This part carries and encloses the mains gear and controller, 40 W of heat, beside peroxide vapour ducts.

x runs rearward from the middle of the cabinet's side, y up from the floor. The frame has M4 threads at x ±120, y 352 and 650. Fixings: rails at x −103, −13, 10, 180, y 410; filter at x −62, 22, y 329; supply at x ±75, y 530, 580; board at x −74, 0, 74, y 661, 749; earth stud at 70, 320.

Split cable entries, 16 wide, leads 12 apart: four leads at (−112, 320), (165, 585), (−135, 705); three at (135, 512), (0, 782); six at (135, 715). Those at y 320 and 782 lie level, the others upright.

Gear under the cover stands 100 off the floor. A frame 4.76 thick and 18 wide, a 2 mm gasket and a 1.9 mm cover close the mouth. Room: y 280 to 818, x ±230, 109 deep. 120 a year.

A mounting plate inside a separate box would need two sets of holes and a second sheet. I fold the plate itself up into a tub, so the gear sits on the floor of its own enclosure. It is 1.9 mm aluminium 5052, laser-cut, folded and welded at the corners, which keeps vapour out there. The split cable entries are only IP54, good against dust and splashes, and would let vapour seep in, so their rims, slits and leads must be sealed with butyl once the box is wired.

The tub measures 390 × 498 mm. With the 18 mm frame on its mouth, it is 530 mm high in a space of 538 mm. Walls 98 mm deep, plus frame and gasket, give 104.8 mm inside, so the gear under the cover clears it by 4.8 mm.

Sealed gear must cool through the box itself. Floor, walls and cover offer 0.57 m², and at 4 W/m²K the 40 W warm the box by 18 K.

Rails and filter get clinch nuts in 5.4 mm holes, the board pressed-in standoffs. All six cable slots are in the floor, so the cover comes off without touching a lead.

The model, in FreeCAD:

```python
"""Electrical plate. Folded up into a box. The screws in its floor go in with thread sealant; its 0.57 m2 sheds 40 W at 18 K."""

import math
import FreeCAD as App
import Part
from FreeCAD import Vector

STOUT = 1.9
CLEARANCE = {3: 3.4, 4: 4.5, 5: 5.5, 6: 6.6, 8: 9, 12: 13}
CLINCH_HOLE, STANDOFF_HOLE = 5.4, 4.2


def grid(xs, ys):
    return [(x, y) for x in xs for y in ys]


def four(x, y):
    return grid((-x, x), (-y, y))


SIDE_BAR_Z = (352, 650)
TUB_SCREW_Y = 120
BOX = (195, 300, 798, 98)
TUB_BEND = 2
CORNER_GAP = 0.2
TUB_SCREWS = grid((-TUB_SCREW_Y, TUB_SCREW_Y), SIDE_BAR_Z)
DIN_Z, DIN_AT, DIN_L, DIN_END = 410, 95, 184, 7  # EN 60715 rail 35 x 7.5
BREAKER_RAIL_AT = -58
BREAKER_RAIL_L = 104
DIN_SCREWS, BREAKER_RAIL_SCREWS = ([(middle + way * (length / 2 - DIN_END), DIN_Z) for way in (-1, 1)] for middle, length in ((DIN_AT, DIN_L), (BREAKER_RAIL_AT, BREAKER_RAIL_L)))
MAINS_FILTER_AT, MAINS_FILTER_SCREWS = (-20, 329), (-42, 42)
MAINS_FILTER_FIXINGS = [(MAINS_FILTER_AT[0] + x, MAINS_FILTER_AT[1]) for x in MAINS_FILTER_SCREWS]
SUPPLY_AT = (0, 555)
SUPPLY_SCREWS = four(75, 25)
BOARD_AT = (0, 705)
BOARD_SCREWS = grid((-74, 0, 74), (-44, 44))
PLATE_STUD = (70, 320)
PLATE_CLINCHES = DIN_SCREWS + MAINS_FILTER_FIXINGS + BREAKER_RAIL_SCREWS
ENTRIES = {"mains": ((-112, 320), 0, (7, 3, 3, 3)), "heater": ((135, 512), 90, (6, 5, 5)), "drive": ((165, 585), 90, (6, 6, 4, 3)),
           "probe": ((135, 715), 90, (3, 3, 1.6, 1.6, 1.6, 1.6)), "front": ((-135, 705), 90, (4, 4, 4, 3)), "top": ((0, 782), 0, (5, 4, 4))}
ENTRY_W = 16
ENTRY_PITCH = 12


def folded(size, deep, wall, inside):
    """The section, in XZ, of a sheet with its floor under z = 0 and both sides folded up."""
    half, outside = size / 2, inside + wall
    flat = half - outside

    def line(x1, z1, x2, z2):
        return Part.LineSegment(Vector(x1, 0, z1), Vector(x2, 0, z2)).toShape()

    def bend(side, radius):
        reach = radius * math.sqrt(0.5)
        return Part.Arc(Vector(side * (flat + radius), 0, inside),
                        Vector(side * (flat + reach), 0, inside - reach),
                        Vector(side * flat, 0, inside - radius)).toShape()

    return Part.Face(Part.Wire([
        line(-half, deep, -half, inside),
        bend(-1, outside),
        line(-flat, -wall, flat, -wall),
        bend(1, outside),
        line(half, inside, half, deep),
        line(half, deep, half - wall, deep),
        line(half - wall, deep, half - wall, inside),
        bend(1, inside),
        line(flat, 0, -flat, 0),
        bend(-1, inside),
        line(wall - half, inside, wall - half, deep),
        line(wall - half, deep, -half, deep),
    ]))


def around(centre, points):
    return [(centre[0] + x, centre[1] + y) for x, y in points]


def tub(half, low, high, deep, wall=STOUT, inside=TUB_BEND):
    """A floor under z = 0 with four walls that meet at their inner corners; the beads that close the corners are left out."""
    sizes, curve = (2 * half, high - low), inside + wall
    parts = []
    for (size, span), angle in zip((sizes, sizes[::-1]), (0, 90)):
        reach = span / 2 - curve
        section = folded(size, deep, wall, inside).translated(Vector(0, -reach, 0))
        pieces = [section.extrude(Vector(0, 2 * reach, 0))]
        reach = span / 2 - wall - CORNER_GAP
        for x in (-size / 2, size / 2 - wall):
            pieces.append(Part.makeBox(wall, 2 * reach, deep - curve, Vector(x, -reach, curve)))
        parts += [piece.rotated(Vector(0, 0, 0), Vector(0, 0, 1), angle) for piece in pieces]
    sheet = parts[0].multiFuse(parts[1:]).removeSplitter()
    return sheet.translated(Vector(0, (low + high) / 2, 0))


def slot(point, angle, length, width):
    """A cutter through the floor, with its length between the centres of its round ends."""
    a, r = length / 2, width / 2
    outline = Part.Wire([
        Part.LineSegment(Vector(-a, -r, 0), Vector(a, -r, 0)).toShape(),
        Part.Arc(Vector(a, -r, 0), Vector(a + r, 0, 0), Vector(a, r, 0)).toShape(),
        Part.LineSegment(Vector(a, r, 0), Vector(-a, r, 0)).toShape(),
        Part.Arc(Vector(-a, r, 0), Vector(-a - r, 0, 0), Vector(-a, -r, 0)).toShape(),
    ])
    cutter = Part.Face(outline).extrude(Vector(0, 0, -STOUT))
    cutter.Placement = App.Placement(Vector(*point, 0), App.Rotation(Vector(0, 0, 1), angle))
    return cutter


plate = tub(*BOX)
holes = ((TUB_SCREWS, CLEARANCE[5]), (PLATE_CLINCHES, CLINCH_HOLE), (around(SUPPLY_AT, SUPPLY_SCREWS), CLEARANCE[4]),
         (around(BOARD_AT, BOARD_SCREWS), STANDOFF_HOLE), ([PLATE_STUD], 5))
cutters = []
for points, d in holes:
    for x, y in points:
        cutters.append(Part.makeCylinder(d / 2, STOUT, Vector(x, y, -STOUT)))
for point, angle, leads in ENTRIES.values():
    cutters.append(slot(point, angle, (len(leads) - 1) * ENTRY_PITCH, ENTRY_W))

result = plate.cut(cutters).removeSplitter()
Part.show(result)
```
